A walking robot's solar deck rests on a 3 mm aluminium frame plate. At the waist, two arms of this plate, 32 mm wide, reach out to x = ±356 mm. The plate alone is too limp, so it needs a stiffener underneath.

Datum: middle of the plate's underside, x across, y forward.

- Two hexagon posts, 8 mm across flats, hold the plate at x = ±174, y = 0. They must keep bearing on the plate itself.
- A hand may press with 30 N at x = 395 on either side: 6.6 N m at the post.
- Keep clear of a 20.8 mm pinion at (-25.4, 14.3), a 78.4 mm wheel at (0, 55), a motor lead in a 5.5 mm bush at (-33.9, 0.7), and the 3.8 mm head of a pan motor screw at (-24.4, 5.9), all hanging below the plate.
- Below the plate are 50 mm to the next solid part, but leads cross there from 23 mm down.
- Indoor use, with occasional showers. Three a year.

The plate needs depth at the posts and little at the tips. A channel in 1.5 mm 5052-H32 gives that with one laser cut and two bends, and needs no tooling for three a year. It is 24 mm wide, so it sits within the 32 mm arms. Its flanges are 22 mm deep between the posts and taper to 9 mm at x = ±325. The nearest lead passes about 2 mm under them, so their lower edges must be deburred.

Holes of 10.4 mm let the hexagons, 9.2 mm across corners, pass through and bear on the frame. Six M3 screws hold the web to the plate, at x = ±80, ±190 and ±312.

The pinion would hit the front flange, and the lead's bush and the screw head the web. A notch from x = -62 to -2 removes that flange and the web back to y = -5, which leaves 3 mm beside the lead's bush. The rear flange and 7 mm of web remain. With one side loaded they see 4.5 N m on a section modulus of about 155 mm³, or 29 MPa, far below yield.

The model, in OpenSCAD:

```openscad
// Waist rib.

$fn = 96;
eps = 0.01;

MIDDLE_HIP_X = 210;
CLEAR_3 = 3.4;  // clearance hole
COLUMN_X = -36;

// a channel under the frame, across its two posts
RIB_T = 1.5;
RIB_BEND_R = 1.5;
RIB_W = 24;
RIB_H = 22;
RIB_TIP_H = 9;
RIB_POST_HOLE = 10.4;

WAIST_RIB = [MIDDLE_HIP_X + COLUMN_X, 325, [80, 190, 312]];
RIB_NOTCH = [-62, -2, -5];  // in the waist rib, under the pan motor: from x, to x, from y


module rounded_rectangle(size, radius) {
    offset(r = radius) offset(delta = -radius) square(size);
}

// A sheet's section, bent at this inner radius, with walls longer than the rib is high.
module folded_strip(thickness, radius) {
    difference() {
        translate([-RIB_W / 2, -2 * RIB_H])
            rounded_rectangle([RIB_W, 2 * RIB_H], radius + thickness);
        translate([-RIB_W / 2 + thickness, -3 * RIB_H])
            rounded_rectangle([RIB_W - 2 * thickness, 3 * RIB_H - thickness], radius);
    }
}

module rib_holes(post, screws) {
    for (side = [1, -1]) {
        translate([side * post, 0]) circle(d = RIB_POST_HOLE);
        for (x = screws)
            translate([side * x, 0]) circle(d = CLEAR_3);
    }
}

module rib_notch() {
    translate([RIB_NOTCH[0], RIB_NOTCH[2]])
        rounded_rectangle([RIB_NOTCH[1] - RIB_NOTCH[0], 3 * RIB_W], 4);
}

// It hangs under z = 0, and takes the bending of two arms so that their posts are only pushed or pulled.
module make_rib(post, tip, screws) {
    half = [[post, -RIB_H], [tip, -RIB_TIP_H], [tip, eps]];
    difference() {
        intersection() {
            rotate([90, 0, 90])
                linear_extrude(2 * (tip + eps), center = true)
                    folded_strip(RIB_T, RIB_BEND_R);
            rotate([90, 0, 0])
                linear_extrude(2 * RIB_W, center = true)
                    polygon(concat(half, [for (i = [2:-1:0]) [-half[i][0], half[i][1]]]));
        }
        translate([0, 0, -RIB_T - eps])
            linear_extrude(RIB_T + 2 * eps)
                rib_holes(post, screws);
    }
}


difference() {
    make_rib(WAIST_RIB[0], WAIST_RIB[1], WAIST_RIB[2]);
    translate([0, 0, -RIB_H - eps])
        linear_extrude(RIB_H + 2 * eps)
            rib_notch();
}
```
